Insulate the copper from the steel in one slot of a generator stator. There are 36 slots in each machine, so 108,000 pieces a year.

Radii are from the shaft axis. The slot is 5.1 mm wide at 56 mm radius and widens evenly to 8.1 mm at 73.1 mm. It ends in a round bottom of 4.05 mm radius that reaches 77.5 mm. On the narrow side the tooth tips leave a mouth only 2.5 mm wide, from 56 mm radius to the bore at 55 mm. The steel is 46 mm long. The bundle of 0.85 mm enamelled strands is pushed in by hand from the narrow side, then varnished. It leaves the slot straight for 3 mm at each end before it spreads. A 1 mm thick closing strip lies at the narrow side afterwards.

Voltage is about 60 V between phases and may double if the turbine runs away. The insulation must suit class F, 155 °C. Every bit of slot area that it takes is lost to copper.

Thin, tough and good for 155 °C: aramid paper, 0.25 mm thick, meets all three. It takes about 12 of the slot's 141 mm², or 8%. The paper is cut from the roll and folded hot over a mandrel, so the liner is one strip of even thickness.

Its section follows the slot's two flanks and round bottom. It stays open at 56 mm radius, where the strands go in and the closing strip follows.

The liner is 51 mm long, so it stands 2.5 mm out of the steel at each end. This keeps the strands off the sharp edge of the end sheet and lengthens the surface path from copper to steel. It also stops short of the 3 mm where the bundle begins to spread, so the spreading wires do not tear the cuff.

The part in FreeCAD (millimetres):

```python
"""Slot liner."""

import math

import FreeCAD as App
import Part
from FreeCAD import Vector

STACK = 46
SLOTS = 36
SLOT_PITCH = 360 / SLOTS
TOOTH_W = 4.7
TIP_R = 56
SLOT_END_R = 77.5
LINER_T = 0.25
LINER_CUFF = 2.5


def tan(degrees):
    return math.tan(math.radians(degrees))


def polar(r, degrees):
    return r * math.cos(math.radians(degrees)), r * math.sin(math.radians(degrees))


def slot_round(inset=0):
    """Centre and radius of a slot's round bottom, between teeth of even width."""
    sine = math.sin(math.radians(SLOT_PITCH / 2))
    centre = (SLOT_END_R + TOOTH_W / 2) / (1 + sine)
    return centre, SLOT_END_R - centre - inset


def slot_section(start, inset=0):
    """A slot along +x from the radius start, its flanks and round bottom moved inward by inset."""
    centre, r = slot_round(inset)
    dx, y = polar(r, 90 + SLOT_PITCH / 2)
    x = centre + dx
    half = y - (x - start) * tan(SLOT_PITCH / 2)
    sides = Part.makePolygon([
        Vector(x, y, 0),
        Vector(start, half, 0),
        Vector(start, -half, 0),
        Vector(x, -y, 0),
    ])
    bottom = Part.Arc(Vector(x, -y, 0), Vector(centre + r, 0, 0), Vector(x, y, 0))
    return Part.Face(Part.Wire(sides.Edges + [bottom.toShape()]))


length = STACK + 2 * LINER_CUFF
outer = slot_section(TIP_R).extrude(Vector(0, 0, length))
inner = slot_section(TIP_R, LINER_T).extrude(Vector(0, 0, length))
liner = outer.cut(inner).translated(Vector(0, 0, -length / 2))

result = liner
Part.show(result)
```
